Design the plug that seals the open end of an adhesive syringe and lets air in.

Take the syringe's rim as datum. The bore is 27.5 mm, and the rim's flange is 33 mm across its narrow way. A loose piston may stand 25.5 mm below the rim. The seal is a bought silicone O-ring, 24 × 2 mm.

A separate flat plate, 5 mm thick with an 8.2 mm hole in the middle, presses the plug down onto the rim. Above the plate, an M5 push-in fitting with a 5 mm long thread and its own gasket brings the air. The gasket must seal on the plug, not on the plate.

Pressure is 0.7 MPa at most and pulses with every shot. The plug is pulled out by hand at each syringe change. We use 800 a year.

Everything about this plug is round, so it is turned from 6061-T6 bar, with the neck done in a second chucking.

A collar 33 mm across and 2.5 mm thick sits on the rim and takes the plate's pressure. Below it the body is 27.3 mm, a loose fit in the 27.5 mm bore, and reaches 16.5 mm down. That stays 9 mm clear of the piston. A 1 mm chamfer helps it in.

The groove's floor is 24.3 mm across, which leaves (27.5 − 24.3) / 2 = 1.6 mm for a 2 mm ring, a squeeze of 20%. At 2.65 mm wide, the groove is about three quarters full, so the ring has room to deform.

The neck is 8 mm across and 5.1 mm high. It passes through the plate and stands 0.1 mm proud, so the fitting's gasket lands on the plug. A 4.2 mm hole runs right through as the air way, tapped M5 for the first 7 mm.

CAD program (CadQuery, mm):

```python
"""Cap plug, neck up. z = 0 is the top of the collar; the syringe's rim is at z = -2.5."""

import cadquery as cq

PITCH = {3: 0.5, 4: 0.7, 5: 0.8, 6: 1.0, 8: 1.25}
CAP_PLATE_T = 5
PLUG_COLLAR_D, PLUG_NECK_D, PLUG_NECK_H = 33, 8, CAP_PLATE_T + 0.1  # the fitting seals on the neck, above the plate
PLUG_D = 27.3
PLUG_L = 19
PLUG_COLLAR = 2.5
SEAL_Z = -14
SEAL_BORE = 24.3
SEAL_GROOVE_W = 2.65

PLUG_THREAD = 7

r, groove = PLUG_D / 2, (SEAL_Z + SEAL_GROOVE_W / 2, SEAL_Z - SEAL_GROOVE_W / 2)
plug = (
    cq.Workplane("XZ")
    .polyline([
        (0, PLUG_NECK_H), (PLUG_NECK_D / 2, PLUG_NECK_H), (PLUG_NECK_D / 2, 0), (PLUG_COLLAR_D / 2, 0), (PLUG_COLLAR_D / 2, -PLUG_COLLAR), (r, -PLUG_COLLAR),
        (r, groove[0]), (SEAL_BORE / 2, groove[0]), (SEAL_BORE / 2, groove[1]), (r, groove[1]), (r, 1 - PLUG_L), (r - 1, -PLUG_L), (0, -PLUG_L),
    ])
    .close()
    .revolve(360, (0, 0, 0), (0, 1, 0))
    .faces(">Z").workplane(origin=(0, 0, PLUG_NECK_H))
    .hole(5 - PITCH[5])
    .faces(">Z").workplane(origin=(0, 0, PLUG_NECK_H))
    .hole(5, PLUG_THREAD)
)

result = plug
```
